The owner of a pool cleaner lifts out this frame to empty the debris chamber below it. Water passes upward through its mesh to the pump.

- The chamber is an octagon, 244 x 230 mm over its walls: the corners are cut from (122, 76) to (50, 115), measured from its middle. All eight corners are then rounded to a radius of 14 mm outside. The walls are 2.5 mm thick at their edges.
- The base's wall ends upward, and the cover's wall ends 2.5 mm above it. The frame is clamped between them and must seal there, and guide the cover into place.
- It holds a woven stainless mesh, 0.2 mm thick, 8.4 mm above the base's wall.
- Suction on a clogged mesh: take 0.1 bar. Four posts in the cover, 54 mm from the middle on both axes, can bear the frame from above. They end 8.3 mm over the mesh.
- Chlorinated water; rinsed with a hose.
- 30,000 a year.

Clogged, the mesh is pushed up by about 420 N (4.2 dm² at 0.1 bar), far too much for a bare sheet. So three bars run each way, 54 mm apart, and cross under the cover's four posts. They are 2.6 mm thick, and reach 5 mm below the mesh and 8 mm above it in the middle. That leaves 0.3 mm to the posts, so the frame touches them only under load. Toward the edge the bars slope down.

A flange 2.5 mm thick fills the gap between the two walls. From it one spigot reaches down into the base and one up into the cover. Each is straight for 1.5 mm and then draws in by 3 mm, which leads the frame and the cover home.

The frame is injection moulded in PP round the mesh, so no dirt can pass its edge and nothing comes loose when it is rinsed. The stress in the bars under a fully clogged mesh is still to be tested.

CAD program (CadQuery, mm):

```python
"""Filter frame. Clamped between the walls of base and cover, which its tapers lead home, and moulded round the mesh.

z = 0 is the middle of the mesh, 8.4 above the edge of the base's wall; only TRAY_Z and MESH_Z count from the pool's floor."""

import math
import cadquery as cq

DRAFT = 1.0
FAR = 300  # beyond every face
TRAY, TRAY_BEND = [(122, 76), (50, 115)], 14  # a quarter of the debris chamber, 4.5 litres up to the mesh
TRAY_Z, TRAY_RIM = 108, 2.5
FILTER_T, MESH_Z, MESH_T, FILTER_TOP, FILTER_BARS = 2.5, 116.4, 0.2, 1.6, (-54, 0, 54)
FILTER_SEAT, FILTER_FOOT, FILTER_LEAD, FILTER_BORE = TRAY_Z - MESH_Z, -15.4, 3, 6.9  # both spigots taper by FILTER_LEAD; the frame's inside, from the chamber's plan
BAR_T, BAR_FOOT, BAR_TOP = 2.6, -5, [(106, FILTER_TOP), (62, 8)]  # suction presses the mesh against the bars, and these against posts in the cover


def flanked(half):
    """Corners of one side, and their images across u = 0."""
    return [*half, *((-u, v) for u, v in reversed(half) if u)]


def tray_plan():
    back = flanked(TRAY)
    outline = cq.Wire.makePolygon([*back, *((-u, -v) for u, v in back)], close=True)
    return outline.fillet2D(TRAY_BEND, outline.Vertices())


def prism(plan, start, end, draft=0, grow=0):
    """The plan, moved outward by grow, drawn from start to end; it narrows by the draft on the way."""
    return (
        cq.Workplane("XY")
        .newObject([plan])
        .toPending()
        .offset2D(grow)
        .extrude(end - start, taper=draft)
        .translate((0, 0, start))
    )


def make_filter_mesh():
    return prism(tray_plan(), -MESH_T / 2, MESH_T / 2, grow=-FILTER_BORE - 0.4)


def make_strips(height):
    return (
        cq.Workplane("XY")
        .pushPoints([(0, y) for y in FILTER_BARS])
        .rect(FAR, BAR_T)
        .extrude(height, taper=DRAFT)
    )


plan, inside, top, high = tray_plan(), -TRAY_RIM - 0.35, FILTER_SEAT + FILTER_T, BAR_TOP[-1][1] + 1
side = (
    cq.Workplane("XZ")
    .polyline(flanked([(FAR, FILTER_FOOT), (FAR, FILTER_TOP), *BAR_TOP]))
    .close()
    .extrude(FAR, both=True)
)
row = make_strips(high).intersect(side).union(make_strips(BAR_FOOT))
bars = (
    row.union(row.rotate((0, 0, 0), (0, 0, 1), 90))
    .intersect(prism(plan, FILTER_SEAT, high, grow=0.5 - FILTER_BORE))
)

frame = prism(plan, FILTER_SEAT, top, grow=0.3)
for face, end in ((FILTER_SEAT, FILTER_FOOT), (top, FILTER_TOP)):
    land = face + math.copysign(1.5, end - face)
    lead = math.degrees(math.atan(FILTER_LEAD / abs(end - land)))
    frame = frame.union(prism(plan, face, land, grow=inside)).union(prism(plan, land, end, lead, grow=inside))

result = (
    frame.cut(prism(plan, FILTER_FOOT, -FILTER_TOP, DRAFT, grow=-FILTER_BORE))
    .cut(prism(plan, FILTER_SEAT, high, grow=-FILTER_BORE - 4.4))
    .union(bars)
    .cut(make_filter_mesh())
)
```
